Each robot travels lashed down by two steel loops beside its round cast base. One end of each loop is already held; this piece ties the other end to the base. We use 600 a year.

The base's wall is a drum of about 364 mm radius at that height, nearly upright. It has two M12 threads, one above the other, 25 mm apart; take the point midway between them as datum. The loop ends in an upright flat bar, 50 x 12 mm and straight for 57 mm between its bends, centred on the same height. Its broad face stands 22 mm to one side of the datum, 9° off square to the drum's wall, and comes nearer as it runs outward: 20 mm at 12.7 mm from the wall. The bar's inner edge clears the wall by 4 mm. The bar is weldable steel.

For the load, assume braking at 0.8 g with 1,555 kg on two loops: 6.1 kN each, sideways along the drum.

A flat plate is enough. Over its 40 mm width the drum falls away by only 20² / (2 x 364) = 0.55 mm at each edge, and both screws sit on the line where plate and drum touch.

It is 64 mm high and 12.7 mm thick, in S235, which welds without care. One long edge lies against the loop's bar and gives 57 mm of weld along the bar's straight part. As the bar is 9° off square, the edge meets it at the plate's outer face, where the fillet goes, and gapes by up to 1.6 mm behind. The two 13.5 mm holes are 25 mm apart, so 18 mm screw heads have 7 mm between them.

The pull crosses the section through both holes: (64 - 27) x 12.7 = 470 mm², so 6.1 kN makes 13 MPa. The plate is laser-cut with its holes, and needs no machining. It is painted after welding, together with the loop.

The part in CadQuery (millimetres):

```python
"""Fork lug. The origin is the datum on the drum's wall; X runs down the wall, Z out of it."""

import cadquery as cq

CLEAR = {3: 3.4, 4: 4.5, 5: 5.5, 6: 6.6, 8: 9, 10: 11, 12: 13.5, 16: 17.5, 20: 22}
FORK_LUG = dict(size=(64, 40), t=12.7, screws=[(-12.5, 0), (12.5, 0)])  # ties the far end of each loop to the base

result = (
    cq.Workplane("XY")
    .rect(*FORK_LUG["size"])
    .extrude(FORK_LUG["t"])
    .edges("|Z")
    .fillet(2)
    .faces(">Z")
    .workplane(origin=(0, 0, 0))
    .pushPoints(FORK_LUG["screws"])
    .hole(CLEAR[12])
)
```
